Hot refrigerant gives up its heat in a finned condenser. Design the tube that takes it across the fins and back.
- Both passes lie at one height, 28 mm apart between centres.
- They run through 79 aluminium fins with collars of 7.91 mm bore, and must grip these tightly to pass heat.
- Steel plates close the block on both sides. Their outer faces are 236.6 mm apart, with 8.2 mm holes.
- On the open side, bends of 8.1 mm bore are brazed over the ends. Their mouths are 1.3 mm from the plate, and they need 8 mm of overlap. Some ends take a 6.35 mm tube inside them instead.
- On the far side the cabinet's wall is 64 mm from the plate.
- Worst pressure: 20 bar of R-134a.
- Each condenser has eight, so 24,000 a year.

Sixteen straight tubes would have 32 ends to braze. Bending each pair from one length leaves 16, and every joint saved is one less place to leak.

The tube is copper, which brazes easily and conducts heat well. In place it measures 8 × 0.8 mm. The legs are slid in and then expanded, which stretches the 7.91 mm collars by 0.09 mm and makes them grip. The 6.4 mm bore takes a 6.35 mm line with a gap that solder can fill.

The 28 mm spacing fixes the bend at 14 mm radius, only 1.75 diameters, so it is bent over a mandrel to keep it round. The outside of the bend thins to about 0.8 × 14/18 = 0.62 mm. At 20 bar the stress there is 2 × 6.4 / (2 × 0.62) = 10 MPa, which is low for copper.

Each leg is 247.7 mm long. It stands 9.3 mm out at the open end for brazing, and the bend starts 1.8 mm beyond the far plate, clear of its hole.

The part in OpenSCAD (millimetres):

```openscad
// Hairpin.

$fn = 96;

TUBE_PITCH = 28;
TUBE_D = 8;
FIN = 0.15;
FIN_PITCH = 3;
FINS = 79;
COIL_HW = ((FINS - 1) * FIN_PITCH + FIN) / 2;
TUBE_END = COIL_HW + 10.5;
LINE_WALL = 0.8;

module tube_section(d, wall) {
    translate([TUBE_PITCH / 2, 0])
        difference() {
            circle(d = d);
            circle(d = d - 2 * wall);
        }
}

module make_u_tube(d, wall, leg) {
    for (side = [0, 1])
        mirror([side, 0, 0])
            rotate([-90, 0, 0])
                linear_extrude(height = leg)
                    tube_section(d, wall);

    translate([0, leg, 0])
        rotate_extrude(angle = 180)
            tube_section(d, wall);
}

make_u_tube(TUBE_D, LINE_WALL, TUBE_END + COIL_HW + 3);
```
